- Carries earth from a wire inside a sealed plastic housing to the steel casing round it.
- Datum: the casing's bare inside face.
- Casing: 0.8 mm wall with a 4.5 mm hole, reached with a driver from outside only.
- Housing wall: its inner face is 2.55 mm from the datum. It has a 9.8 mm hole with two flats 7.4 mm apart, which must end up watertight.
- Wire: 10 mm², with an M5 ring lug 1.1 mm thick, fitted before the housing is closed.
- The housing may shift slightly in the casing; that load must not reach this part.
- Fault current: 0.94 kA for 1 s.
- Annual need: 20,000.

The part is a stepped round pin, so I cold head it from soft steel wire, roll its M5 thread and zinc plate it.

Its neck is 9 mm thick and meets the casing directly. A screw from outside pulls it there by an M4 thread, 5.5 mm deep in a blind hole, so no water comes through. The ring of contact is about 32 mm², three times the wire's section.

The neck has 0.4 mm of room at its round sides and 0.2 mm at its flats, so a slight shift of the housing doesn't load it. Flats 7 mm apart catch in the hole's 7.4 mm flats and take the screw's torque.

Past the wall, a 15 mm collar begins 1.5 mm from its inner face. A 10 × 2 mm O-ring lies in that gap, squeezed by a quarter. The steel seats on the casing first, so the squeeze doesn't depend on how hard the screw is driven.

The lug sits on an 11 mm face at 8 mm, with 7 mm of stud beyond it for lug and nut.

The model, in FreeCAD:

```python
"""Earth stud."""

import math

import FreeCAD as App
import Part
from FreeCAD import Vector

DRAFT = 0.5
RAIL = 46
CASING_L = 130
CASING_T = 0.8
EARTH_X = 103.5
M4 = 4
BODY_L = 11.5
FLANGE_T = 4
ROOM = 38.6
FLANGE_X = CASING_L + BODY_L
FLOOR_X = FLANGE_X + FLANGE_T / 2
SLOPE = math.tan(math.radians(DRAFT))
STUD_D = 9
STUD_FLATS = 7
STUD_LEAD = 0.5
STUD_COLLAR_D = 15
STUD_COLLAR_T = 2
LUG_SEAT_D = 11
LUG_SEAT_L = 8
STUD_L = 15
M5 = 5
M5_BLANK = 4.48
M5_L = 6.2
M4_CORE = 3.3
TAP_DEPTH = 5.5
DRILL_DEPTH = 6.6
O_RING_D = 10
CORD_FITTED = 1.5
STUD_Y = CASING_T - RAIL / 2
STUD_SEAT_L = round(-STUD_Y - ROOM / 2 - (FLOOR_X - EARTH_X) * SLOPE, 2)


def stud_profile():
    """Radius and height, from the face on the casing: neck, the O-ring's land and collar, the seat of the ring lug, and the thread for its nut."""
    collar = STUD_SEAT_L + CORD_FITTED
    return [(0, 0), (STUD_D / 2 - STUD_LEAD, 0), (STUD_D / 2, STUD_LEAD), (STUD_D / 2, STUD_SEAT_L), (O_RING_D / 2, STUD_SEAT_L + STUD_LEAD), (O_RING_D / 2, collar),
            (STUD_COLLAR_D / 2, collar), (STUD_COLLAR_D / 2, collar + STUD_COLLAR_T), (LUG_SEAT_D / 2, LUG_SEAT_L), (M5_BLANK / 2, LUG_SEAT_L),
            (M5_BLANK / 2, STUD_L - M5_L), (M5 / 2, STUD_L - M5_L), (M5 / 2, STUD_L), (0, STUD_L)]


points = [Vector(0, r, z) for r, z in stud_profile()]
profile = Part.Face(Part.makePolygon(points + points[:1]))
stud = profile.revolve(Vector(0, 0, 0), Vector(0, 0, 1), 360)

# flats hold it against the earth screw's torque
for y in (STUD_FLATS / 2, -STUD_FLATS / 2 - STUD_COLLAR_D):
    stud = stud.cut(Part.makeBox(STUD_COLLAR_D, STUD_COLLAR_D, STUD_SEAT_L + STUD_LEAD, Vector(-STUD_COLLAR_D / 2, y, 0)))

stud = stud.cut(Part.makeCylinder(M4_CORE / 2, DRILL_DEPTH))
stud = stud.cut(Part.makeCylinder(M4 / 2, TAP_DEPTH))

result = stud.removeSplitter()
Part.show(result)
```
